When a robot's elbow reaches the end of its swing, a flat steel block runs against a fixed steel stop, and an elastic pad between them has to take 12 J first. The stop has a recess for it, 26 mm wide and 8.5 mm deep; contact should begin 7.5 mm before steel meets steel. Above the arm's top face the pad has 12 mm of height; the recess runs on 7 mm below that face, and the moving block covers the band from 2 to 12 mm above it. There is one pad for each direction, so 1,200 a year, in dry factory air.

The thickness follows from the stop: 8.5 mm in the recess and 7.5 mm proud make 16 mm. Taking 12 J over 7.5 mm means a mean force of 1.6 kN and a squeeze of 47%, which calls for a tough elastomer. I choose TPU.

Such a material hardly changes its volume, so it needs somewhere to go. The pad is 24 mm long and 9 mm high, or 3.5 cm³. Squeezed flush, it has 26 × 8.5 × 19 mm = 4.2 cm³ to spread into, counting the space below, so steel can still meet steel.

The block bears on 24 × 7 mm, with a mean pressure of 9.5 MPa. How the pad stands repeated blows is to be tested.

The 2 mm corners match the recess. With one constant section, pads are simply cut from strip and glued in.

The model, in OpenSCAD:

```openscad
// Stop buffer.

$fn = 96;

STOP_H = 16;
ELBOW_STOP_SUNK = 7;
STOP_PAD = [24, 16, 2];  // length, width, corner radius

module rectangle(length, width, r) {
    offset(r = r)
        square([length - 2 * r, width - 2 * r], center = true);
}

linear_extrude(height = STOP_H - ELBOW_STOP_SUNK)
    rectangle(STOP_PAD[0], STOP_PAD[1], STOP_PAD[2]);
```
